- The part stands between a signal beacon and the flat PP roof of a cleanroom cabinet. It keeps the beacon's base at least 15 mm clear of water left after wiping, and spreads its weight.
- Datum: the beacon's axis, at the roof's upper face.
- Beacon: 1.9 kg, foot 128 mm across, 140 mm at its widest. Three M5 threads, 14 mm deep, lie on a 90 mm circle, the first toward the rear.
- Three M5 x 40 mm screws come up from inside through the 10 mm roof. Below it lies the sealed bay with the 230 V electrics.
- The roof's front edge is 88 mm from the axis.
- Water and isopropanol reach it.
- 20 a year.

The screws set the thickness. Of their 40 mm, the roof takes 10 mm and a sealing washer 1 mm. A 20 mm pad leaves 9 mm in the beacon, which is 1.8 times the thread's diameter and still 5 mm short of the bottom of the hole. It also lifts the base 20 mm off the roof, more than the 15 mm asked.

The pad is a disc of 160 mm with a low rim. It reaches 16 mm past the beacon's foot all round and spreads the load on the soft roof, while 8 mm remains to the roof's front edge. A rim level with the middle would hold water right against the foot: 0 mm clear, not 15 mm. So outside a 124 mm circle the pad is only 4 mm thick. The foot reaches 2 mm past the thick middle and stands 16 mm above the rim, which leaves 1 mm for the depth of the water there.

Three 5.5 mm clearance holes lie on the 90 mm circle. The threads are in the beacon, so the pad needs none. Water and isopropanol can creep under the pad or the foot, and through open holes they would run down the screws onto the electrics. So each screw gets a bonded EPDM sealing washer, 1 mm thick, under its head, which shuts the roof's hole from below.

I rout it from PP sheet, which stands the same cleaning as the roof.

The model, in CadQuery:

```python
"""Beacon pad."""

import cadquery as cq

CLEAR = {3: 3.4, 4: 4.5, 5: 5.5, 6: 6.6, 8: 9}
BEACON_PAD_D = 160
BEACON_PAD_H = 20
BEACON_SEAT_D = 124  # just inside the beacon's foot
BEACON_RIM_H = 4  # keeps water on the rim clear of the foot
BEACON_SCREW_CIRCLE = 90

pad = (
    cq.Workplane("XY")
    .circle(BEACON_PAD_D / 2)
    .polarArray(BEACON_SCREW_CIRCLE / 2, 90, 360, 3)
    .circle(CLEAR[5] / 2)
    .extrude(BEACON_PAD_H)
    .cut(
        cq.Workplane("XY", origin=(0, 0, BEACON_RIM_H))
        .circle(BEACON_PAD_D)
        .circle(BEACON_SEAT_D / 2)
        .extrude(BEACON_PAD_H)
    )
)

result = pad
```
